- Carries a belt pulley's turning into the strain-wave reducer of a robot's wrist.
- Positions in mm from the shaft's inner end, outward:
  - reducer's cam, −0.5 to 8.5, bore 8 with a 2 mm keyway;
  - ball bearing 6902, 8.5 to 15.5, bore 15;
  - sealed ball bearing 6803, 17 to 22, bore 17;
  - belt pulley, 23 to 30, bore 8 with a 2 mm keyway.
- Both inner rings sit tight; the outer rings are in one housing. The 6803 is on the shaft before it enters the housing from outside; the 6902 waits in the housing, and the cam follows from inside.
- Peak torque 1.04 N m, 3,920 rpm, reversing all day. The belt pulls sideways with up to 150 N.
- Cam and pulley must not work loose.
- Grease on the inner side, dry outside. 1,500 a year.

Diameters rise from the inner end: 8, 15, 17, then a 19.5 mm collar. So both bearings meet their seats from the inner side, and each has a shoulder: the 6902 against the 17 mm step, the 6803 against the collar. The pulley stops on the collar's other face.

The 15 mm seat starts at 8.7 mm, just inside the bearing, so the cam presses on the bearing ring and not on the shaft. Each 8 mm end is half a millimetre short of its cam or pulley, and an M4 screw in the end clamps the part. Keys 2 × 2 × 6 take the torque: 1.04 N m at 4 mm radius is 260 N. The outer key seat is open at the end.

Between key seat and M4 thread only 0.8 mm of metal remains. That is why I choose 42CrMo4, although bending at the pulley's root is only about 11 MPa. The shaft is turned, and its bearing seats are ground 6 µm over size. No grinding wheel can finish a square corner at a shoulder; the radius it leaves grows as it wears, and above the 0.3 mm that the rings' own corners clear it can hold a ring off its shoulder. So each seat ends at its shoulder in an undercut 1 mm wide and 0.2 mm deep, where the wheel runs out.

The part in build123d (millimetres):

```python
"""J5 input shaft."""

import math
from collections import namedtuple
from build123d import *

def top(z, x=0, y=0):
    return Plane((x, y, z), (1, 0, 0), (0, 0, 1))


def under(z, x=0, y=0):
    return Plane((x, y, z), (1, 0, 0), (0, 0, -1))


def front(x, y=0, z=0):
    return Plane((x, y, z), (0, 1, 0), (1, 0, 0))


def polar(radius, angle):
    return radius * math.cos(math.radians(angle)), radius * math.sin(math.radians(angle))


Pocket = namedtuple("Pocket", "name floor circles height fit", defaults=[False])  # fit: a finished seat with a lead-in; a number gives a larger one
Holes = namedtuple("Holes", "name face points d depth kind fine", defaults=["drill", None])  # drill, tap, ream, flat, bore, cored (bored out of a cast hole) or sink; fine: a fine thread's pitch
Turned = namedtuple("Turned", "outside inside edge", defaults=[(), 0.3])  # steps of (diameter, up to z)
PITCH = {3: 0.5, 4: 0.7, 5: 0.8, 6: 1, 8: 1.25, 10: 1.5, 12: 1.75, 16: 2, 20: 1.5, 25: 1.5}  # M20 and M25 are gland threads, EN 60423
KEY = {8: (2, 0.8, 1), 10: (3, 1.2, 1.4), 12: (4, 1.5, 1.8), 16: (5, 2, 2.3), 19: (6, 2.5, 2.8)}  # DIN 6885 by shaft: width, height over the shaft, depth in the hub
LEAD_IN = 0.5
SHAFT_GRIP = 0.006  # k5 seat of a ball bearing's inner ring


def key_floor(shaft):
    width, proud, _ = KEY[shaft]
    return shaft / 2 + proud - width


def key_seat(shaft, z0, z1):
    """Its flanks are straight from z0 to z1."""
    half = KEY[shaft][0] / 2
    return Pocket("key seat", front(key_floor(shaft)), [(0, z0, half), (0, z1, half)], shaft / 2 - key_floor(shaft) + 0.2)


RELIEF_W, RELIEF_DEPTH = 1, 0.2  # undercut at the shoulder of each bearing seat, where the grinding wheel runs out
J5_SHAFT = Turned([(7.98, 8.7), (15 + SHAFT_GRIP, 15.5 - RELIEF_W), (15 - 2 * RELIEF_DEPTH, 15.5),
                   (17 + SHAFT_GRIP, 22 - RELIEF_W), (17 - 2 * RELIEF_DEPTH, 22), (19.5, 23), (7.98, 29.5)], edge=0.2)
J5_KEYS = (4.5, 26.4)
J5_SHAFT_CUTS = [Holes("end screw", top(J5_SHAFT.outside[-1][1]), [(0, 0)], 4, 8, "tap"), Holes("end screw", under(0), [(0, 0)], 4, 8, "tap"),
                 key_seat(8, J5_KEYS[0] - 2, J5_KEYS[0] + 2), key_seat(8, J5_KEYS[1] - 2, J5_KEYS[1] + 4)]


def tangents(circles):
    """For each corner circle: itself, and the directions from its centre in which the outline meets and leaves it."""
    def normal(a, b):
        return math.degrees(math.atan2(b[1] - a[1], b[0] - a[0]) - math.acos((a[2] - b[2]) / math.dist(a[:2], b[:2])))
    ways = [normal(a, b) for a, b in zip(circles, circles[1:] + circles[:1])]
    return [(c, a, a + (b - a) % 360 - 360 * (c[2] < 0)) for c, a, b in zip(circles, ways[-1:] + ways, ways)]


def outline(circles):
    """The face inside the corner circles and their common tangents."""
    if len(circles) == 1:
        return Face(Wire.make_circle(circles[0][2], top(0, *circles[0][:2])))
    arcs = [[Vector(u, v) + Vector(*polar(r, t)) for t in (a, (a + b) / 2, b)] for (u, v, r), a, b in tangents(circles)]
    return Face(Wire([edge for arc, after in zip(arcs, arcs[1:] + arcs[:1]) for edge in (Edge.make_three_point_arc(*arc), Edge.make_line(arc[2], after[0]))]))


def polygon(points):
    return Face(Wire.make_polygon([(*p, 0) for p in points]))


def prism(plane, circles, height, mode=Mode.ADD):
    extrude(plane * outline(circles), height, dir=plane.z_dir, mode=mode)


def stepped(steps, edge, outward):
    """One side of a turned piece as points (radius, z), with its proud corners chamfered."""
    points, z0 = [], 0
    for k, (d, z1) in enumerate(steps):
        before, after = (min(edge, outward * (d - steps[j][0]) / 4) if 0 <= j < len(steps) else edge for j in (k - 1, k + 1))
        points += [(d / 2 - outward * before, z0), (d / 2, z0 + before)] if before > 0 else [(d / 2, z0)]
        points += [(d / 2, z1 - after), (d / 2 - outward * after, z1)] if after > 0 else [(d / 2, z1)]
        z0 = z1
    return points


def half_section(piece):
    inside = stepped(piece.inside, piece.edge, -1) or [(0, 0), (0, piece.outside[-1][1])]
    return Plane.XZ * polygon(stepped(piece.outside, piece.edge, 1) + inside[::-1])


def tap_pitch(holes):
    return holes.fine or PITCH.get(holes.d)


def drilled(holes):
    """Diameter and depth of the drill that opens these holes."""
    if holes.kind == "tap":
        return round(holes.d - tap_pitch(holes) + 0.01, 1), holes.depth + 2 * tap_pitch(holes)
    if holes.kind == "ream":
        return holes.d - (0.2 if holes.d < 13 else 0.5), holes.depth + 1
    return holes.d, holes.depth


def lead_of(seat):
    return LEAD_IN if seat.fit is True else seat.fit


def machine(*features):
    """Cuts pockets, seats and hole patterns into the piece in hand."""
    for f in features:
        if isinstance(f, Pocket):
            prism(f.floor, f.circles, f.height, Mode.SUBTRACT)
            if f.fit:
                (u, v, r), lead = f.circles[0], lead_of(f)
                with Locations(f.floor.location * Pos(u, v, f.height - lead / 2)):
                    Cone(r, r + lead, lead, mode=Mode.SUBTRACT)
            continue
        d, depth = drilled(f)
        point = 0 if f.kind in ("flat", "bore", "cored") else d / 2 / math.tan(math.radians(70))
        mouth = [(f.d, 0), (f.d / 2, -f.d / 2)] if f.kind == "sink" else [(f.d / 2, 0)]
        step = [(f.d / 2, -f.depth), (d / 2, -f.depth)] if d < f.d else []
        hole = Solid.revolve(Plane.XZ * polygon([(0, 0), *mouth, *step, (d / 2, -depth), (0, -depth - point)]), 360, Axis.Z)
        with Locations(*[f.face.location * Pos(*p) for p in f.points]):
            add(hole, mode=Mode.SUBTRACT)


with BuildPart() as shaft:
    revolve(half_section(J5_SHAFT), Axis.Z)
    machine(*J5_SHAFT_CUTS)

result = shaft.part
```
